Close the outer side of an oil-filled gear room in a robot's wrist.

- Datum: the housing's machined face, with the tilt axis at its centre
- Housing: barrel 146 mm across, bore 124 H7, eight M4 threads on a 134 circle
- Inside, a screw head on the axis turns with the gears and ends 3 mm below the face
- Oil is filled to axis height and vented above it. The standard collar plugs are M10 and M8 with 8 mm of thread
- Only splash pressure inside; chips, mist and knocks outside, so nothing but the plugs should stand proud
- 1,500 a year

A round lid with a spigot is lathe work. I turn it from 6061-T6 bar, drill and tap it, and paint only its outer side, with the threads masked. The spigot and the land stay bare: a coat of paint would more than fill the spigot's 0.04 mm of play in the bore.

The turning screw head sets the spigot: at 2 mm long it centres the lid in the bore and still clears the head by 1 mm. The flange is 144 mm across, just inside the barrel, and gives a 10 mm land that is bedded in flange sealant.

The flange is 7 mm thick. Counterbores 4 mm deep sink the M4 heads flush and leave 3 mm under them. In the middle, flange and spigot together make 9 mm, enough for the plugs' 8 mm threads without their reaching the gears. The M10 filler lies on the axis, so oil runs out there at the right level, and the M8 vent sits 34 mm higher.

The model, in build123d:

```python
"""J5 cover, the lid on the tilt axis. z = 0 is the spigot's inner end, the housing's face lies at z = 2, and up is -y."""

import math
from collections import namedtuple
from build123d import *

Facing = namedtuple("Facing", "name way at size stock hole", defaults=(4, 0))
Bore = namedtuple("Bore", "name way at steps cored", defaults=(0,))
Drilled = namedtuple("Drilled", "name way points d depth recess", defaults=(None,))
Reamed = namedtuple("Reamed", "name way points d depth recess", defaults=(None,))
Tapped = namedtuple("Tapped", "name way points d depth recess drill", defaults=(None, None))
Pocket = namedtuple("Pocket", "name way at corners depth")
Turned = namedtuple("Turned", "outside inside holes", defaults=((), ()))
WAYS = {"+X": (1, 0, 0), "-X": (-1, 0, 0), "+Y": (0, 1, 0), "-Y": (0, -1, 0), "+Z": (0, 0, 1), "-Z": (0, 0, -1)}
SPLAY = 9
LEANS = {"-Y up": -SPLAY, "-Y down": SPLAY, "+Y up": SPLAY, "+Y down": -SPLAY, "+Z back": -SPLAY, "-Z back": SPLAY}
WAYS |= {name: tuple(Vector(WAYS[name[:2]]).rotate(Axis.X, angle)) for name, angle in LEANS.items()}


def face(way, at=(0, 0, 0), turn=0):
    """The plane at a point that looks one way; turn is counted about the positive axis."""
    across = Vector(0, 1, 0) if way[1] == "X" else Vector(1, 0, 0)
    return Plane(at, across.rotate(Axis((0, 0, 0), WAYS["+" + way[1]]), turn), WAYS[way])


def polar(way, at, radius, angle):
    return tuple(round(v, 4) for v in Vector(at) + face(way, at, angle).x_dir * radius)


def circle(way, at, pcd, count, start=0):
    return [polar(way, at, pcd / 2, start + 360 * k / count) for k in range(count)]


def oblong(u0, u1, v0, v1, radius=0):
    return [(u0, v0, radius), (u1, v0, radius), (u1, v1, radius), (u0, v1, radius)]


def tan(degrees):
    return math.tan(math.radians(degrees))


FINE_PITCH = {14: 1.5, 36: 1.25}
PITCH = {3: 0.5, 4: 0.7, 5: 0.8, 6: 1, 8: 1.25, 10: 1.5, 12: 1.75, **FINE_PITCH}
CLEAR = {3: 3.4, 4: 4.5, 5: 5.5, 6: 6.6, 8: 9, 10: 11, 12: 13.5}
LEAD_IN = 0.5
SLIP = 0.04  # clearance of a pilot, taken off the shaft
DRILL_POINT = 140


def pilot(d):
    """The made spigot for a bore."""
    return d - SLIP


J5_COVER_PCD = 134
J5_COVER = Turned([(pilot(124), 2), (144, 9)], holes=[Drilled("screws", "+Z", circle("+Z", (0, 0, 5), J5_COVER_PCD, 8), CLEAR[4], 3, (7.5, 4)),
                                                      Tapped("oil plug", "+Z", [(0, 0, 9)], 10, 12), Tapped("vent plug", "+Z", [(-12, -34, 9)], 8, 12)])


def outline(corners):
    """A face inside corners (u, v) or (u, v, radius)."""
    points, arcs = [Vector(c[0], c[1]) for c in corners], []
    for k, corner in enumerate(corners):
        here, radius = points[k], corner[2] if len(corner) > 2 else 0
        back, on = (points[k - 1] - here).normalized(), (points[(k + 1) % len(points)] - here).normalized()
        half = math.radians(back.get_angle(on)) / 2
        reach, middle = radius / math.tan(half), radius / math.sin(half) - radius
        arcs.append((here + back * reach, here + (back + on).normalized() * middle, here + on * reach) if radius else (here,))
    edges = []
    for arc, following in zip(arcs, arcs[1:] + arcs[:1]):
        if len(arc) > 1:
            edges.append(Edge.make_three_point_arc(*arc))
        if (following[0] - arc[-1]).length > 1e-5:
            edges.append(Edge.make_line(arc[-1], following[0]))
    return Face(Wire(edges))


def prism(plane, corners, low, high):
    with BuildPart() as part:
        extrude(plane.offset(low) * outline(corners), high - low, dir=plane.z_dir)
    return part.part


def revolved(profile, way="+Z", at=(0, 0, 0)):
    """Corners (r, z) or (r, z, radius), turned about an axis."""
    with BuildPart() as part:
        revolve(Plane.XZ * outline(profile), Axis.Z)
    return face(way, at).location * part.part


def ring(inner, outer, low, high, way="+Z", at=(0, 0, 0)):
    return revolved(oblong(inner / 2, outer / 2, low, high), way, at)


def contour(steps, side):
    """The points (r, z) along turned steps, with a lead-in on each outer corner; side is 1 outside and -1 in a bore."""
    points, start = [], 0
    for k, (d, end) in enumerate(steps):
        drops = [side * (d - steps[j][0]) / 2 if 0 <= j < len(steps) else math.inf for j in (k - 1, k + 1)]
        first, last = (max(0, min(LEAD_IN, drop / 4, (end - start) / 4)) for drop in drops)
        points += [(d / 2 - side * first, start), (d / 2, start + first), (d / 2, end - last), (d / 2 - side * last, end)]
        start = end
    return list(dict.fromkeys(points))


def drill_depth(cut):
    """How deep the drill's full diameter goes."""
    if isinstance(cut, Tapped):
        return cut.drill or cut.depth + 2 * PITCH[cut.d]
    return cut.depth + isinstance(cut, Reamed)


def drill_size(cut):
    if isinstance(cut, Tapped):
        return round(cut.d - PITCH[cut.d] + 0.01, 1)
    return cut.d - 0.2 * isinstance(cut, Reamed)


FACE_MILL = 50


def cutters(cut):
    """The solids that a machined feature takes away."""
    if isinstance(cut, Facing):
        if isinstance(cut.size, tuple):
            u, v = (side / 2 for side in cut.size)
            return [prism(face(cut.way, cut.at), oblong(-u, u, -v, v, FACE_MILL / 2), 0, cut.stock + 1)]
        return [ring(0, cut.size, 0, cut.stock + 1, cut.way, cut.at)]
    if isinstance(cut, Pocket):
        return [prism(face(cut.way, cut.at), cut.corners, -cut.depth, 0)]
    if isinstance(cut, Bore):
        profile, top = [], 0
        for d, depth, *fit in cut.steps:
            profile += [(d / 2 + LEAD_IN, -top), (d / 2, -top - LEAD_IN)] if fit else [(d / 2, -top)]
            profile.append((d / 2, -depth))
            top = depth
        return [revolved([(0, 0), *profile, (0, -top)], cut.way, cut.at)]
    r, depth = drill_size(cut) / 2, drill_depth(cut)
    profile = [(0, cut.recess[1]), (cut.recess[0] / 2, cut.recess[1]), (cut.recess[0] / 2, 0)] if cut.recess else [(0, 0)]
    profile += [(cut.d / 2, 0), (cut.d / 2, -cut.depth), (r, -cut.depth), (r, -depth), (0, -depth - r / tan(DRILL_POINT / 2))]
    hole = revolved(list(dict.fromkeys(profile)))
    return [face(cut.way, p).location * hole for p in cut.points]


def machined(blank, cuts, rooms=()):
    """A blank less its cored rooms and its machined features, one after the other."""
    with BuildPart() as part:
        add(blank)
        for room in rooms:
            add(room, mode=Mode.SUBTRACT)
        for cut in cuts:
            add(cutters(cut), mode=Mode.SUBTRACT)
    return part.part


spec = J5_COVER

inside = contour(spec.inside, -1) if spec.inside else [(0, 0), (0, spec.outside[-1][1])]

result = machined(revolved([*contour(spec.outside, 1), *reversed(inside)]), spec.holes)
```
